This lines the lower jaw and carries teeth and tongue. Datum: the jaw's pivot, on the centre line. The jaw's lip, to which it is glued, runs through these points (ahead, height, half width, in mm): 820, -252, 72; 590, -182, 118; 320, -18, 168; 80, +50, 220; -115, +98, 244; -190, +70, 238. In front it closes in a curve at 898 ahead.

Forty soft teeth, 18 to 23 mm at the root, stand 15 mm inside the lip, from the front back to 350 ahead. The tongue's root, 200 mm wide, is glued in the middle between 250 and 350. Pleated webs have 14 mm hems: along the lips from 320 back, 3 to 17 mm inside them, and straight across at 200 to 214. They fold flat when the mouth shuts, and need more room toward the back: from 220 back, stay within 5 mm above the lip. Behind 190, keep 110 mm each side of the centre clear for the jaw's drive. Under the floor four 8 mm steel rods of the jaw's cage run straight across, 260, 370, 510 and 650 ahead, their tops 14 mm below the lip. Wet, visible, 30 a year.

The teeth set the rim. A 23 mm root standing 15 mm inside the lip reaches 27 mm in, so a gum about 40 mm wide runs along the lip before the floor dips. It stands 13 mm above the lip.

Toward the webs the gum sinks from 13 to 3.5 mm, between 350 and 220 mm ahead of the pivot, which leaves them room to fold. Inside the gum the floor is hollowed by up to 16 mm, so the mouth looks deep.

The piece is skinned foam, red throughout, 19 mm thick at the teeth and 9.5 mm from 220 mm back. Its underside is 3 mm wider on each side than its face and presses into the jaw's foam for the glue.

In the middle the underside lies 22 mm below the lip, so the cage's four rods would stand 8 mm into a plain one. It has a round-topped groove over each rod, 8.5 mm deep in the middle and 10 mm wide, which clears the rod by 0.5 mm above and 1 mm on each side. At the thinnest, 260 mm ahead, that leaves 3 mm of foam, under the tongue's root.

From 190 mm ahead the middle is left open for the drive, at least 156 mm to each side. Only two strips about 34 mm wide, and 23 mm at their back ends, run on along the lips, which is enough for the webs' 14 mm hems. The mould opens up and down.

The model, in build123d:

```python
"""Mouth floor. The jaw's pivot lies at x = -290, z = 1290; ahead is -x, and up is +z."""

import functools
import math
from bisect import bisect
from collections import namedtuple
from itertools import accumulate
from build123d import *

SKULL = [(-1140, 1700, -1150, 1346, 106, 122, 32), (-1020, 1772, -1030, 1338, 132, 150, 34), (-880, 1834, -880, 1342, 156, 178, 36), (-740, 1872, -740, 1366, 180, 204, 36), (-610, 1904, -610, 1400, 204, 228, 36),
         (-470, 1936, -470, 1384, 228, 254, 36), (-360, 1948, -360, 1404, 244, 270, 36), (-250, 1950, -250, 1442, 254, 280, 36), (-160, 1946, -160, 1424, 260, 280, 26), (-100, 1930, -100, 1400, 242, 250, 11)]
SNOUT = 124
JAW = [(-1110, 1038, 72, -1060, 915, 84, 26), (-1000, 1066, 98, -950, 925, 112, 28), (-880, 1108, 118, -830, 968, 136, 28), (-740, 1180, 142, -700, 996, 164, 28), (-610, 1272, 168, -570, 1004, 196, 28),
       (-490, 1312, 196, -440, 1008, 222, 28), (-370, 1340, 220, -320, 1016, 244, 28), (-260, 1396, 236, -250, 1022, 256, 28), (-175, 1388, 244, -205, 1023, 258, 15), (-100, 1360, 238, -165, 1026, 246, 11)]
CHIN = 84
GUM = 13
THROAT_X = -480
CHEEK_WEB = -610
THROAT_WEB = -490
CAGE_RODS = (-940, -800, -660, -550)  # the x of the rods that run across under the floor
GROOVE = (10, 13.5)  # over each rod: its width, and how far its top lies below the lip


def glide(rows, count):
    """Rows at even steps, on curves that pass through the given ones and never overshoot them."""
    middle = lambda r: ((r[0] + r[3]) / 2, r[6], (r[2] + r[5]) / 2) if len(r) == 7 else r
    steps = [0.7 * math.dist(middle(a), middle(b)) + 0.2 * math.dist(a, b) for a, b in zip(rows, rows[1:])]
    rates = [[(v - u) / h for u, v in zip(a, b)] for a, b, h in zip(rows, rows[1:], steps)]
    slopes = [rates[0], *([2 * p * q / (p + q) if p * q > 0 else 0 for p, q in zip(a, b)] for a, b in zip(rates, rates[1:])), rates[-1]]
    run, out = [0, *accumulate(steps)], []
    for i in range(count):
        k = min(bisect(run, s := run[-1] * i / (count - 1)), len(steps)) - 1
        t, h = (s - run[k]) / steps[k], steps[k]
        out.append([(1 + 2 * t) * (1 - t) ** 2 * a + t * (1 - t) ** 2 * h * p + t * t * (3 - 2 * t) * b + t * t * (t - 1) * h * q for a, b, p, q in zip(rows[k], rows[k + 1], slopes[k], slopes[k + 1])])
    return out


def mix(a, b, t):
    return [u + (v - u) * t for u, v in zip(a, b)]


def fade(value, none, full):
    t = min(max((value - none) / (full - none), 0), 1)
    return t * t * (3 - 2 * t)


def dome(rung, inward, depth, anchor=0.5, keep=0.25):
    """Rungs that close an end over depth, tip first. The rung shrinks toward its anchor, to keep of its length."""
    ax, ay, az, bx, by, bz, wide = rung
    nx, nz = (bz - az) / math.hypot(bx - ax, bz - az), (ax - bx) / math.hypot(bx - ax, bz - az)
    way = -math.copysign(1, nx * (inward[0] + inward[3] - ax - bx) + nz * (inward[2] + inward[5] - az - bz))
    (cx, cz), floor, out = mix((ax, az), (bx, bz), anchor), min(ay, by), []
    for f in (0, 0.3, 0.58, 0.82):
        shift, size = way * depth * math.sqrt(1 - f * f), keep + (1 - keep) * f ** 1.5
        (px, pz), (qx, qz) = (mix((cx, cz), end, size) for end in ((ax, az), (bx, bz)))
        out.append((px + nx * shift, floor + (ay - floor) * f, pz + nz * shift, qx + nx * shift, floor + (by - floor) * f, qz + nz * shift, floor + (wide - floor) * f))
    return out


def inset(rung, wall, lip=None):
    """The rung inside a wall; at a lip ("a" or "b") the wall ends open."""
    ax, ay, az, bx, by, bz, wide = rung
    t = wall / math.hypot(bx - ax, bz - az)
    a, b = mix(rung[:3], (bx, ay, bz), t), mix(rung[3:6], (ax, by, az), t)
    a, b = (ax + 3 * (ax - bx) / (az - bz), ay - 0.7 * wall, az + 3) if lip == "a" else a, (bx, by - 0.7 * wall, bz - 3) if lip == "b" else b
    return (*a, *b, wide - math.copysign(wall, wide - min(ay, by)))


def stitch(a, b, apart=math.dist):
    """The triangles between two lines."""
    triangles, i, j = [], 0, 0
    while i < len(a) - 1 or j < len(b) - 1:
        on_a = j == len(b) - 1 or i < len(a) - 1 and apart(a[i + 1], b[j]) < apart(a[i], b[j + 1])
        triangles.append((a[i], b[j], a[i + 1] if on_a else b[j + 1]))
        i, j = i + on_a, j + (not on_a)
    return triangles


Skin = namedtuple("Skin", "triangles borders")  # one side of a wall; its borders are its first and last row and its first and last column


def skin_of(points, like=None):
    """Each mesh of a net is parted along its shorter diagonal, unless that lies in the seam, or as it is in the net that it is like."""
    meshes, guides = ([mesh for row, after in zip(rows, rows[1:]) for mesh in zip(row, row[1:], after[1:], after)] for rows in (points, like or points))
    diagonal = lambda p, q: (abs(p[1]) + abs(q[1]) < 1e-6, math.dist(p, q))
    triangles = [half for (a, b, c, d), (p, q, r, s) in zip(meshes, guides) for half in (((a, b, c), (a, c, d)) if diagonal(p, r) < diagonal(q, s) else ((a, b, d), (b, c, d)))]
    return Skin(triangles, [points[0], points[-1], [row[0] for row in points], [row[-1] for row in points]])


def thin_wall(face, back):
    return skin_of(face), skin_of(back, face)


def skull_rungs(wall=0):
    rungs = [(ax, 0, az, bx, lip, bz, wide) for ax, az, bx, bz, lip, wide, _ in SKULL]
    rungs = [inset(rung, row[-1], "b") for rung, row in zip(rungs, SKULL)] if wall else rungs
    return dome(rungs[0], rungs[1], SNOUT - wall * SKULL[0][-1], 1, 0.45) + rungs


def jaw_rungs(wall=0):
    rungs = [(ax, lip, az, bx, 0, bz, wide) for ax, az, lip, bx, bz, wide, _ in JAW]
    rungs = [inset(rung, row[-1], "a") for rung, row in zip(rungs, JAW)] if wall else rungs
    return dome(rungs[0], rungs[1], CHIN - wall * JAW[0][-1], 0, 0.3) + rungs


@functools.cache
def lip_line(upper, count):
    """(x, half width, z) along a lip, from the front to the corner of the mouth."""
    return [rung[3:6] if upper else rung[:3] for rung in glide(skull_rungs() if upper else jaw_rungs(), count)]


def gum_height(x):
    """Behind the teeth the gums are low, and leave room for the webs when the jaw shuts."""
    return GUM - (GUM - 3.5) * fade(x, CHEEK_WEB - 30, THROAT_WEB - 20)


def vault(upper, x, inside):
    """How far a lining is hollowed, at a distance inside its lip. The palate has room for the tongue, and ahead of the webs for the lower teeth too."""
    deep, wide = (upper * fade(x, web - 15, web - 85) * fade(x, SKULL[0][0] - 60, SKULL[1][0]) for web in (THROAT_WEB, CHEEK_WEB))
    return (16 + 34 * deep) * fade(inside, 40 + 12 * deep - 32 * wide, 100 + 12 * deep - 52 * wide)


def lining_skins(upper):
    """The face and the back of the palate or the floor of the mouth: a gum along the lip, and a vault inside it."""
    way, face, back = 1 if upper else -1, [], []
    for x, half, z in lip_line(upper, 48)[1:]:
        across = [half * share for share in (-1, -0.86, -0.7, -0.5, 0, 0.5, 0.7, 0.86, 1)]
        hollow = [way * vault(upper, x, half - abs(y)) for y in across]
        face.append([(x, y, z - way * gum_height(x) + v) for y, v in zip(across, hollow)])
        back.append([(x, y * (half + 3) / half, z + way * 6 + v) for y, v in zip(across, hollow)])
    return thin_wall(face, back)


def facet(*corners):
    return Face(Wire.make_polygon(corners))


def rim(a, b):
    """The faces that close the wall between two lines of points."""
    return [facet(*a, *b[::-1])] if all(abs(p[1]) < 1e-6 for p in a + b) else [facet(*triangle) for triangle in stitch(a, b)]


def closed(faces):
    """The solid that a set of faces shuts in."""
    starts = range(0, len(faces), len(faces) // 8)  # if it comes inside out, it is sewn again from another face on
    return next(solid for k in starts for solid in [Solid(Shell(faces[k:] + faces[:k]))] if solid.volume > 0)


def walled(outer, inner):
    """The solid between two skins."""
    return closed([facet(*triangle) for triangle in outer.triangles + inner.triangles] + [face for a, b in zip(outer.borders, inner.borders) for face in rim(a, b)])


upper = False

inside = [(x, half - 34) for x, half, _ in lip_line(False, 44) if x > THROAT_X + 30][::4]
with BuildPart() as mouth:
    add(walled(*lining_skins(upper)), clean=False)
    with BuildSketch(Plane.XY.offset(1100)):  # the throat, left open for the jaw's drive
        outline = [(THROAT_X, inside[0][1] - 14), *inside, (0, inside[-1][1] + 12)]
        Polygon(*outline[::-1], *((x, -y) for x, y in outline), align=None)
    extrude(amount=500, dir=(0, 0, 1), mode=Mode.SUBTRACT, clean=False)
    line = lip_line(upper, 48)
    with BuildSketch(Plane.XZ.offset(-200)):  # grooves in the underside, open downward, for the rods of the jaw's cage
        for x in CAGE_RODS:
            lip = next(mix(p, q, (x - p[0]) / (q[0] - p[0]))[2] for p, q in zip(line, line[1:]) if p[0] <= x < q[0])
            with Locations((x, lip - GROOVE[1] - GROOVE[0] / 2 - 10)):
                SlotCenterToCenter(20, GROOVE[0], rotation=90)
    extrude(amount=400, mode=Mode.SUBTRACT, clean=False)

result = mouth.part
```
